A drone's wing panel plugs onto a tube, which slides in a round sleeve inside the wing. The sleeve runs in front of the spar's flat plywood web without touching it. We need a piece that ties the two together.
- Sleeve: 42 mm outside, its axis parallel to the web and 26.8 mm from its face.
- The spar's caps leave 19.8 mm above and below the axis at the tighter end.
- Two pieces per wing, one in each bay between ribs. The bays are 162 and 166 mm long, and both pieces should be alike.
- In a 4 g pull-up the sleeve presses up or down on one piece with as much as 2.5 kN. The ribs at each end keep the sleeve from rolling off the web.
- Closed inside the wing, in damp air.
- Yearly need: 600.

With 2.5 kN to pass between a round tube and a flat web, glue area matters most. A long block with a hollow face gives it on both sides. It has the same section all along, so it can be sawn to length from a spruce cove moulding, which is light and bonds well to plywood.

The block is 38 mm high, which clears the caps by 0.8 mm at the tight end, and 161 mm long, which suits both bays. On the web that makes 38 x 161 = 6,118 mm², so the shear is 0.41 MPa, low enough for spruce loaded across its grain.

The cove has a radius of 21.05 mm, which leaves a thin glue line round the sleeve. It wraps about 107° of it, and the wood is 5.6 mm thick at its thinnest. The block is sealed except on its glue faces.

CAD program (OpenSCAD, mm):

```openscad
// Sleeve saddle.

$fn = 96;

BOND = 0.15;  // glue line to the spar's web
THICK_PLY = 6;
WING_CHORDS = [412, 276];
SPAR_AT = 0.4;  // this line of the chord is unswept
SPAR_THICK = THICK_PLY;
MAIN_JOINER = [135, 12.5, 40, 350];  // x and z at the root, diameter, reach into the panel
SLEEVE_WALL = 1;
SADDLE = [38, 161];  // height, length
MID_SPAR = WING_CHORDS[0] * SPAR_AT;

sleeve_d = MAIN_JOINER[2] + 2 * SLEEVE_WALL;

// all from the sleeve's axis
SADDLE_LIP = 12.5;
SADDLE_BACK = MID_SPAR - SPAR_THICK / 2 - MAIN_JOINER[0] - BOND;
SADDLE_COVE = sleeve_d / 2 + 0.05;

module sleeve_saddle() {
    height = SADDLE[0];
    length = SADDLE[1];
    linear_extrude(height = length)
        difference() {
            translate([SADDLE_LIP, -height / 2])
                square([SADDLE_BACK - SADDLE_LIP, height]);
            circle(r = SADDLE_COVE);
        }
}

sleeve_saddle();
```
